Seal the lid of a drone's electronics box to IP54, from -20 to +50 °C; the lid is 1.5 mm aluminium sheet and comes off for repairs. Seen from above, the inside of the wall has corners at (±35.8, -105), (±103.8, 12.8) and (0, 116.7) mm, rounded to 8, 10 and 23 mm. Nine screw bosses of 8 mm diameter stand level with the rim at (±36.5, -99.5), (±85, -8.5), (±84, 28), (±35, 77) and (0, 103), all joined to the wall. The lid rests on rim and bosses. A ledge 1.4 mm below it can follow any line up to 4 mm inside wall and bosses. 100 boxes are built a year.

The screws are up to 103 mm apart and the lid is thin, so a stiff seal would bow it between them. I choose closed-cell foam, 2 mm thick. Rim and bosses stop the lid at 1.4 mm, which squeezes the foam by 30 % however hard the screws are tightened.

The band is 2.5 mm wide and runs inside the bosses. Water that creeps down a screw then stays outside the seal, and no holes are needed in so narrow a strip. It keeps 0.2 mm from wall and bosses so that it drops in freely, and its tight corners are rounded by 1 mm. Laser cutting from sheet makes it in one closed piece, without a joint that could leak and without a die.

The part in build123d (millimetres):

```python
"""Box gasket."""

import math
from build123d import *

INSERT_BOSS = 8
WALL = 2
FRONT_TABS, REAR_TABS = ((36.5, -99.5), (85, -8.5)), ((84, 28), (35, 77))  # the lid's screw bosses on the right half, without the one at the tail
BOX_NOSE, BOX_FLANK, FLANK_ANGLE, BOX_REAR = -107, 85.5, 30, 119.5  # the rear flanks are the lines |x| + y = BOX_REAR
NOSE_R, WING_R, TAIL_R = 10, 12, 25
GASKET_W = 2.5
GASKET_T = 2
TAIL_BOSS = (0, 103)
cos, sin = (lambda a: math.cos(math.radians(a))), (lambda a: math.sin(math.radians(a)))
SUB = Mode.SUBTRACT


def polar(radius, angle):
    return radius * cos(angle), radius * sin(angle)


def pair(*points):
    """Each point and its mirror image across the middle, left first."""
    return [(side * x, y) for x, y in points for side in (-1, 1)]


def whole(half):
    """An outline from its right half."""
    return [*half, *[(-x, y) for x, y in reversed(half) if x]]


def outline(points):
    """A face within these corners, whichever way they run."""
    area = sum(a[0] * b[1] - b[0] * a[1] for a, b in zip(points, [*points[1:], points[0]]))
    return Face(Wire.make_polygon(points if area > 0 else points[::-1]))


def strip(a, b, width):
    """A round-ended strip from a to b."""
    a, b = Vector(a), Vector(b)
    with BuildSketch() as sketch:
        with Locations((a + b) / 2):
            SlotCenterToCenter((b - a).length, width, rotation=math.degrees(math.atan2((b - a).Y, (b - a).X)))
    return sketch.sketch


BOX_BOSSES = [*pair(*FRONT_TABS, *REAR_TABS), TAIL_BOSS]
BOSS_WEBS = [*zip(pair(FRONT_TABS[1]), (180 + FLANK_ANGLE, -FLANK_ANGLE)), (TAIL_BOSS, 90)]  # the bosses that stand off the wall, and the way to it


def kite(inset=0):
    """The plan of the box, or a line that far inside it."""
    flank, rear, nose = BOX_FLANK - inset, BOX_REAR - inset * math.sqrt(2), BOX_NOSE + inset
    wing = (flank + rear * sin(FLANK_ANGLE)) / (cos(FLANK_ANGLE) + sin(FLANK_ANGLE))
    with BuildSketch() as sketch:
        add(outline(whole([((flank + nose * sin(FLANK_ANGLE)) / cos(FLANK_ANGLE), nose), (wing, rear - wing), (0, rear)])))
        for y, radius in ((nose, NOSE_R), (rear - wing, WING_R), (rear, TAIL_R)):
            fillet([v for v in sketch.vertices() if abs(v.Y - y) < 1e-3], radius - inset)
    return sketch.sketch


def boss_sketch(grow=0):
    """The screw bosses of the box; a web as wide as the boss joins those that stand off the wall."""
    with BuildSketch() as bosses:
        with Locations(*BOX_BOSSES):
            Circle(INSERT_BOSS / 2 + grow)
        for at, angle in BOSS_WEBS:
            add(strip(at, Vector(at) + Vector(polar(INSERT_BOSS, angle)), INSERT_BOSS + 2 * grow))
    return bosses.sketch


def gasket_sketch(inset=0):
    """A band inside the box's wall and its screw bosses."""
    with BuildSketch() as band:
        for step, mode in ((inset, Mode.ADD), (GASKET_W + inset, SUB)):
            with BuildSketch(mode=mode) as room:
                add(kite(WALL + step))
                add(boss_sketch(step), mode=SUB)
                offset(amount=-1)
                offset(amount=1)
    return band.sketch


with BuildPart() as gasket:
    extrude(gasket_sketch(0.2), GASKET_T)

result = gasket.part
```
